Inside this tube a fuse link melts and its arc is blown out by gas, at up to 10 kA and 15 kV. A fibre liner, 16.9 mm outside and 13 mm inside, lines it from end to end and gives off the gas. Heights count from the tube's lower, open end: a bronze ferrule with a 25 mm bore is bonded on from 6 to 38 mm, and another, with a 25 mm socket, from 221 mm to the top at 256 mm. Each is also secured by a 5 mm cross pin, at 16 and 238 mm, whose axis passes 12 mm from the tube's axis. The tube insulates the two ferrules, takes the operator's 200 N pull and hangs in sun and rain. 30,000 a year.

Gas pressure, insulation and weather together point to glass and epoxy, wound directly over the liner so that the liner is backed everywhere. The outside is turned to 24.8 mm, which leaves 0.1 mm all round for adhesive, and painted against sunlight.

The wall is 3.9 mm. At its inner face, hoop stress is about 2.8 times the gas pressure ((24.8² + 17²) / (24.8² - 17²)); the 10 kA break has to be proved by test.

The pins cross the wall to one side instead of the bore, so nothing stands in the way of the link or the gas. Their notches leave 1 mm of wall over the liner. That is the weakest place, and both lie inside the ferrules, which support them. Between the ferrules, 183 mm of bare tube insulates.

The part in build123d (millimetres):

```python
"""Fuse tube."""

from build123d import *

PIN_D = 5
PIN_X = 12
TUBE_Z = 33
TUBE_L = 256
TUBE_D = 24.8
LINER_D = 17
LOWER_Z = 39
LOWER_PIN = 10
UPPER_Z = 254
UPPER_PIN = 17
UP = (Align.CENTER, Align.CENTER, Align.MIN)
ALONG_Y = (90, 0, 0)


def tube(outside, inside, length):
    with BuildPart(mode=Mode.PRIVATE) as part:
        Cylinder(outside / 2, length, align=UP)
        Hole(inside / 2)
    return part.part


TUBE_PINS = (LOWER_Z + LOWER_PIN - TUBE_Z, UPPER_Z + UPPER_PIN - TUBE_Z)


def pin_hole(z):
    with Locations(Location((PIN_X, 0, z), ALONG_Y)):
        Hole(PIN_D / 2)


with BuildPart() as body:
    add(tube(TUBE_D, LINER_D, TUBE_L))
    for z in TUBE_PINS:
        pin_hole(z)

result = body.part
```
